- Two thin formed wing skins meet at the leading edge of a flooding drone wing. This part lines them up and joins them from inside.
- Datum: x outboard from the craft's centre line, z forward from its tail plane.
- The edge's outer line passes x 210, z 581; x 290, z 548; x 413, z 507. The nose is elliptic; at x 290 the wing is 69 mm thick at its crest, 156 mm behind the edge.
- Skins are 1.15 mm thick.
- Neighbours along the edge: another joining piece ends at x 210, and a boom fitting starts at x 413.
- A 2 mm rib stands at x 290, its nose at z 534; its place along x is to be held. Another rib ends at z 494, x 412, and needs nothing.
- Air must escape along the edge as the wing floods.
- Loads: spray, handling and water entry, spread along the seam. 50 a year, in two hands or one.

The seam is curved in two directions and changes section all along, so I sinter the strip in PA12 and avoid a tool for 50 a year.

It is a channel with a 1.5 mm wall, sunk 1.35 mm under the outer surface: the skin plus 0.2 mm of epoxy. Its lips reach about 12 mm behind the leading edge at x 290, so each skin gets its own bonded lap instead of a butt joint on a 1.15 mm edge. The open channel leaves the air its path.

At x 290 a fork grips the rib's nose over 6 mm. Its cheeks are 2 mm thick and 6 mm high, and the gap is 2.2 mm for a 2 mm rib. That sets the rib's place before the glue cures.

The strip ends 0.5 mm short of its inboard neighbour. Since the section is symmetric about the middle plane, the same piece turned over serves the other wing.

The model, in build123d:

```python
"""Inner edge strip."""

import functools
import math
from bisect import bisect
from build123d import *

EDGE = [(0, 809, 6), (66, 809, 6), (76, 808, 5), (85, 803, 3.8), (93, 794, 2.8), (98, 779, 2.3), (101, 750, 2.1), (111, 704, 1.9), (132, 659, 1.8),
        (175, 607, 1.8), (230, 570, 1.9), (285, 550, 2), (399, 512, 2), (655, 426, 2), (912, 339, 2)]  # x, leading edge z, fullness of the nose
CREST = [(0, 450, 72), (60, 450, 72), (90, 447, 68), (140, 437, 55), (200, 420, 43), (280, 395, 35), (453, 355, 28), (700, 300, 22.5), (912, 255, 18.5)]  # x, crest z, half thickness
TAIL_Z, TAIL_H = 48, 1.6  # trailing edge, left open as a drain
COVE_Z, COVE_H = 183, 15  # edge of the elevon bays
WEDGE_Z = 210  # behind it the section is a plain wedge
NOSE_STATIONS = (0, 24, 46, 60, 69, 77, 84, 89, 93, 96, 98, 99.5, 101, 104, 108, 113, 120, 129, 140, 153, 168, 186, 206, 228, 252, 278, 306, 338, 370, 402)
WING_STATIONS = (438, 478, 522, 574, 635, 700, 760, 805, 835, 854, 867)
CHORD_STEPS = (0, 0.04, 0.09, 0.16, 0.25, 0.36, 0.5, 0.66, 0.83, 1, 1.15, 1.35, 1.55, 1.75, 1.9, 2, 2.15, 2.4, 2.7, 3)  # 0 leading edge, 1 crest, 2 wedge, 3 trailing edge
SKIN = 1.15
BOND = 0.2
UNDER = SKIN + BOND  # depth of all that is bonded under a skin
HATCH_SEAM = 0.5
SHELL = 1.5  # wall of sintered shells
FAR = 200  # through cuts
EDGE_LAP, EDGE_FORK = 0.25, (2, 6, 6)  # the strips that both skins lap on: their reach on the scale of CHORD_STEPS; a rib's fork: cheek, high, deep
NOSE_LAP_X = 210
RIB_T = 2
RIB_TAIL_Z = 188
SPAR_BAY = (214, 242)
RIBS = {  # x, tail z, nose z, windows from z to z
    "Root rib": (84, 66, 716, [(130, 186), SPAR_BAY, (283, 372), (402, 440), (460, 534), (552, 688)]),
    "Bay rib": (290, RIB_TAIL_Z, 534, [SPAR_BAY, (316, 358), (394, 434), (470, 518)]),
    "Duct rib": (412, RIB_TAIL_Z, 494, [SPAR_BAY, (316, 345), (353, 385), (440, 476)]),
    "Servo rib": (510, RIB_TAIL_Z, 462, [SPAR_BAY, (298, 345), (353, 426)]),
    "Outer rib": (665, RIB_TAIL_Z, 411, [SPAR_BAY, (298, 330), (338, 388)]),
    "Tip rib": (821, 66, 360, [SPAR_BAY, (298, 336)]),
}
ROOT_X, BAY_X, DUCT_RIB_X, SERVO_RIB_X = (RIBS[name][0] for name in ("Root rib", "Bay rib", "Duct rib", "Servo rib"))
RIB_SIDE = RIB_T / 2 + BOND / 2  # from a rib's middle to what is bonded on it
FIN_X = 912
FIN_T = 4
SKIN_X = FIN_X - FIN_T - BOND / 2
FIN_APEX_Z = 280
BLEND_X, BLEND_H = 862, 24  # the skins flare into the fins, most at the trailing edge
CUT, KEEP = Mode.SUBTRACT, Mode.INTERSECT


def smooth(rows, at):
    """The rows' values at that place, on curves that pass through them and never overshoot."""
    k = min(max(bisect([r[0] for r in rows], at) - 1, 0), len(rows) - 2)

    def slope(i, c):
        p, q = ((rows[j + 1][c] - rows[j][c]) / (rows[j + 1][0] - rows[j][0]) for j in (max(i - 1, 0), min(i, len(rows) - 2)))
        return 2 * p * q / (p + q) if p * q > 0 else 0

    h = rows[k + 1][0] - rows[k][0]
    return [ease((at - rows[k][0]) / h, rows[k][c], h * slope(k, c), rows[k + 1][c], h * slope(k + 1, c)) for c in range(1, len(rows[0]))]


def ease(t, a, rise_a, b, rise_b):
    return (1 + 2 * t) * (1 - t) ** 2 * a + t * (1 - t) ** 2 * rise_a + t * t * (3 - 2 * t) * b + t * t * (t - 1) * rise_b


@functools.cache
def station(x):
    return (*smooth(EDGE, abs(x)), *smooth(CREST, abs(x)))


def height(x, z):
    """Half the wing's thickness, with the blend into the fin."""
    return airfoil(x, z) + BLEND_H * (max(abs(x) - BLEND_X, 0) / (SKIN_X - BLEND_X)) ** 3.5 * (max(FIN_APEX_Z - z, 0) / (FIN_APEX_Z - TAIL_Z)) ** 1.4


def airfoil(x, z):
    """An elliptic nose, a smooth run from the crest, and the wedge."""
    edge, full, crest, half = station(x)
    wedge = (COVE_H - TAIL_H) / (COVE_Z - TAIL_Z)
    if z >= crest:
        return half * math.sqrt(max(1 - ((z - crest) / (edge - crest)) ** full, 0))
    if z <= WEDGE_Z:
        return TAIL_H + wedge * (z - TAIL_Z)
    return ease((z - WEDGE_Z) / (crest - WEDGE_Z), airfoil(x, WEDGE_Z), (crest - WEDGE_Z) * wedge, half, 0)


def spot(x, u):
    edge, _, crest, _ = station(x)
    z = crest + (edge - crest) * math.cos(u * math.pi / 2) if u <= 1 else crest - (crest - WEDGE_Z) * (u - 1) if u <= 2 else WEDGE_Z - (WEDGE_Z - TAIL_Z) * (u - 2)
    return Vector(x, -math.copysign(height(x, z), u), z)


def chord(x, depth, flat, reach=3):
    """The upper surface at one station, sunk by depth; flat keeps the points in the station's plane."""
    points = []
    for u in (u for u in CHORD_STEPS if u <= reach):
        at = x
        for _ in range(5 if flat else 1):
            p = spot(at, u) + (spot(at + 0.01, u) - spot(at - 0.01, u)).cross(spot(at, u + 1e-4) - spot(at, u - 1e-4)).normalized() * depth
            at += x - p.X
        points.append(Vector(x if flat else p.X, p.Y, p.Z))
    return points


def closed(points):
    """A whole section from its upper half."""
    below = [Vector(p.X, -p.Y, p.Z) for p in points]
    steps = CHORD_STEPS[:len(points)]
    return Wire([Edge.make_spline(below[:0:-1] + points, parameters=[-u for u in steps[:0:-1]] + list(steps)), Edge.make_line(points[-1], below[-1])])


@functools.cache
def core(depth, stations, reach=2.4):
    """All of the wing that lies deeper than depth."""
    return Solid.make_loft([closed(chord(x, depth, x in (stations[0], stations[-1]), reach)) for x in stations])


def block(xs, ys, zs, mode=Mode.ADD):
    with Locations(tuple(sum(v) / 2 for v in (xs, ys, zs))):
        Box(*(abs(v[1] - v[0]) for v in (xs, ys, zs)), mode=mode)


def through(sketch, mode=CUT):
    """A plan (x, z) sketch, taken through the wing."""
    extrude(Plane.XZ * sketch, amount=FAR, both=True, mode=mode)


def span(half):
    return -half, half


NOSE_Z, RUN_OUT = EDGE[0][1], 14  # the outline that trims the lips runs out past the wing's edge
xs = (NOSE_LAP_X + HATCH_SEAM, DUCT_RIB_X + RIB_SIDE - BOND)
stations = NOSE_STATIONS[-10:] + WING_STATIONS[:2]
ribs = ["Bay rib"]

cheek, high, deep = EDGE_FORK
lips = [(x, spot(x, EDGE_LAP).Z) for x in stations]
with BuildSketch() as plan:
    with BuildLine():
        Spline(*lips)
        Polyline(lips[-1], (stations[-1], NOSE_Z + RUN_OUT), (stations[0], NOSE_Z + RUN_OUT), lips[0])
    make_face()
with BuildPart() as strip:
    add(core(UNDER, stations))
    add(core(UNDER + SHELL, stations), mode=CUT)
    block(xs, span(FAR), (0, NOSE_Z), KEEP)
    through(plan.sketch, KEEP)
    for x, _, nose, _ in (RIBS[name] for name in ribs):
        with BuildPart():
            add(core(UNDER + SHELL / 2, stations))
            block((x - RIB_SIDE - cheek, x + RIB_SIDE + cheek), span(high / 2), (nose - deep, NOSE_Z), KEEP)
            block((x - RIB_SIDE, x + RIB_SIDE), span(high), (0, nose + BOND), CUT)

result = strip.part
```
